A gearbox sits at the right of our machine's head, beside the operator's hands. Please close it off from the front, the right and above. The datum is the front right corner of the base plate, on its top face: x right, y back, z up.

The base plate is 12 mm thick, with M5 threads in its right edge at y 25 and 125, z -6. The head's cover has a wall with its outer face at x -73 and M5 nuts at y 25 and 125, z 282. The front plate's edge is also at x -73, its face at y 0.

The gearbox reaches out to x -13, starts at y 83 and runs on to the rear, between z 51 and 184. It rocks slightly on a rubber bush.

Hands may lean on the guard. Resin and alcohol are usual. Make 300 a year.

A folded pan in 2 mm aluminium 5052-H32 closes three sides with one part, laser cut and bent. At this volume it needs no tooling of its own.

The outer wall stands at x = 18, its inner face 29 mm clear of the gearbox, and is 146 mm long, enough to overlap the gearbox's front. The front wall reaches in to the front plate's edge and down to the base plate, since that is where hands are.

The rear wall can't be whole, because the gearbox passes through it. It is cut away below z = 188, 4 mm above the gearbox, and leaves a narrow strip outside it that stiffens the pan.

Top and bottom flanges each end in a tab. The upper tab turns up against the cover's wall, the lower one down over the base plate's edge. All four screws therefore go in from the right, in plain view. Their holes are 6 mm for M5, which takes up the scatter of several bends.

The part in CadQuery (millimetres):

```python
"""Side guard. A pan on its outer wall: x runs forward from the back, y up, and the flanges reach in to the head along z.

The origin is the middle of the wall's outer face, at x 18, y 73, z 140 from the brief's datum.
The places in capitals count from the head's own zero, at x -203, y 125, z -24 from that datum.
"""

import cadquery as cq

PLATE = 12
FRONT_Y = -125
BASE_RIGHT = 203
BASE_TOP = 2 * PLATE
NIP_X, NIP_Z = -16, 189
SHEET, BEND_R, SEAM = 2, 2, 0.3
MODULE = 8
TEETH = 16
COVER_W = 292
GUARD_X, GUARD_L, GUARD_LOW, GUARD_HIGH, GUARD_TAB = 221, 146, 33, 295, 314
GUARD_SCREWS, LOW_SCREW_Z, HIGH_SCREW_Z = (-100, 0), 18, 306
MOTOR_X = 140
MOTOR_RISE = 33
GEARBOX_D = 100
QUILL_L = 94
CENTRES = MODULE * TEETH  # between the head's two shafts; the gearbox sits on the lower one
LOWER_Z = NIP_Z - CENTRES / 2
GEARBOX_TOP = LOWER_Z + MOTOR_RISE + GEARBOX_D / 2
FOLD = BEND_R + SHEET  # a square bend takes this off each leg
WIDE_HOLE = 6

deep = GUARD_X - NIP_X - COVER_W / 2
wide, high, middle = GUARD_L - 2 * FOLD, GUARD_HIGH - GUARD_LOW - 2 * FOLD, (GUARD_HIGH + GUARD_LOW) / 2
tab = GUARD_L - 2 * SHEET - 1

# corner reliefs, which keep the bends clear of each other
relief = 10
corners = (
    cq.Workplane("XY")
    .rarray(wide - SHEET + relief, high - SHEET + relief, 2, 2)
    .rect(relief, relief)
    .extrude(FOLD + SHEET)
)

guard = cq.Workplane("XY").box(wide, high, SHEET, centered=(True, True, False))

for s in (-1, 1):
    side = (
        cq.Workplane("XZ")
        .moveTo(s * (wide - SHEET) / 2, 0)
        .hLine(s * SHEET / 2)
        .tangentArcPoint((s * FOLD, FOLD))
        .vLineTo(deep - SEAM)
        .hLine(-s * SHEET)
        .vLineTo(FOLD)
        .tangentArcPoint((-s * BEND_R, -BEND_R))
        .hLine(-s * SHEET / 2)
        .close()
        .extrude(high / 2 + FOLD, both=True)
        .cut(corners)
    )
    if s > 0:  # the front reaches down to the base plate
        side = side.union(
            cq.Workplane("XY")
            .box(SHEET, GUARD_LOW - BASE_TOP, deep - GUARD_X + BASE_RIGHT - SHEET, centered=False)
            .translate((GUARD_L / 2 - SHEET, BASE_TOP + 1 - middle, GUARD_X - BASE_RIGHT + SHEET - SEAM))
        )
    else:  # room for the gearbox
        side = side.cut(
            cq.Workplane("XY")
            .box(SHEET, GUARD_HIGH, deep, centered=False)
            .edges("|X")
            .fillet(6)
            .translate((-GUARD_L / 2, GEARBOX_TOP + 4 - middle - GUARD_HIGH, GUARD_X - MOTOR_X - QUILL_L / 2 - 7))
        )
    guard = guard.union(side)

for s, reach, foot, screw in ((1, deep, GUARD_TAB - GUARD_HIGH, HIGH_SCREW_Z - GUARD_HIGH),
                              (-1, GUARD_X - BASE_RIGHT, GUARD_LOW - PLATE, GUARD_LOW - LOW_SCREW_Z)):
    outer = high / 2 + FOLD
    holes = (
        cq.Workplane("XY")
        .pushPoints([(FRONT_Y + GUARD_L / 2 - y, s * (outer + screw)) for y in GUARD_SCREWS])
        .circle(WIDE_HOLE / 2)
        .extrude(reach + SHEET)
    )
    flange = (
        cq.Workplane("YZ")
        .moveTo(s * (high - SHEET) / 2, 0)
        .hLine(s * SHEET / 2)
        .tangentArcPoint((s * FOLD, FOLD))
        .vLineTo(reach - FOLD)
        .tangentArcPoint((s * BEND_R, BEND_R))
        .hLineTo(s * (outer + foot))
        .vLine(SHEET)
        .hLineTo(s * (outer + BEND_R))
        .tangentArcPoint((-s * FOLD, -FOLD))
        .vLineTo(FOLD)
        .tangentArcPoint((-s * BEND_R, -BEND_R))
        .hLine(-s * SHEET / 2)
        .close()
        .extrude(tab / 2, both=True)
        .cut(corners)
        .cut(holes)
    )
    guard = guard.union(flange)

result = guard
```
